In a buoy's plastic electronics case, one carrier holds two circuit boards, a modem and a barometer. Datum: the case's centre, x along its length.

- Case inside: 274 × 214 mm, with 16 mm round posts at (±130, ±100). Two bosses at (±118, 0) take M4 screws.
- Two boards, 170 × 75 mm, centred at (−34, ±45). Each has six holes, at x = −80, −17 and 80 and y = ±26 from its own centre, and its underside must lie 10 mm above the carrier's underside.
- Modem at (85, 32): M3 screws 51 mm above and below its centre; foot 56 × 112 mm.
- Barometer at (100, −57): M3 screws 26 mm above and below; foot 36 × 62 mm.
- No loose nuts behind the carrier.
- Wave shocks of about 30 N in all.
- 60 a year.

The units reach from x = −119 to 118 and to y = ±88, so a plate of 252 × 180 mm carries them all. Its corners, rounded to 10 mm, pass the case's posts with about 6 mm to spare.

Nothing may need a nut behind. Twelve 4.2 mm holes take pressed-in stand-offs for the boards, 10 mm long and flush with the plate's underside, which leave 6 mm between plate and boards, and four M3 threads are tapped straight into the plate for modem and barometer. That settles the thickness: 4 mm gives an M3 screw eight turns of thread.

The plate hangs on two screws only, 236 mm apart on its long centre line. A 30 N shock at the middle bends it with 30 × 236/4/(180 × 4²/6) = 4 MPa. It is 5052 aluminium, for its low weight. Laser cutting gives the outline, then the stand-off holes are reamed and the threads cut.

CAD program (CadQuery, mm):

```python
"""Chassis."""

import cadquery as cq

CHASSIS = (252, 180)
CHASSIS_T = 4
CHASSIS_FIX = (118, 0)
BOARD_X = -34
BOARD_Y = 45
BOARD_HOLES = [(x, y) for x in (-80, -17, 80) for y in (-26, 26)]
MODEM_AT, BAROMETER_AT, MODEM_FIX, BAROMETER_FIX = (85, 32), (100, -57), (0, 51), (0, 26)


def corners(x, y):
    """The places (+-x, +-y), without doubles."""
    return sorted({(i * x, j * y) for i in (-1, 1) for j in (-1, 1)})


STANDOFFS = [(BOARD_X + x, side * BOARD_Y + y) for side in (1, -1) for x, y in BOARD_HOLES]
UNIT_SCREWS = [(at[0] + x, at[1] + y) for at, fix in ((MODEM_AT, MODEM_FIX), (BAROMETER_AT, BAROMETER_FIX)) for x, y in corners(*fix)]
CHASSIS_SCREWS = corners(*CHASSIS_FIX)
STANDOFF_D = 4.2

chassis = (
    cq.Workplane("XY")
    .rect(*CHASSIS)
    .extrude(CHASSIS_T)
    .edges("|Z")
    .fillet(10)
    .faces(">Z")
    .workplane(origin=(0, 0, CHASSIS_T))
    .pushPoints(CHASSIS_SCREWS)
    .hole(2 * 2.25)
    .pushPoints(STANDOFFS)
    .hole(STANDOFF_D)
    .pushPoints(UNIT_SCREWS)
    .hole(3)
)

result = chassis
```
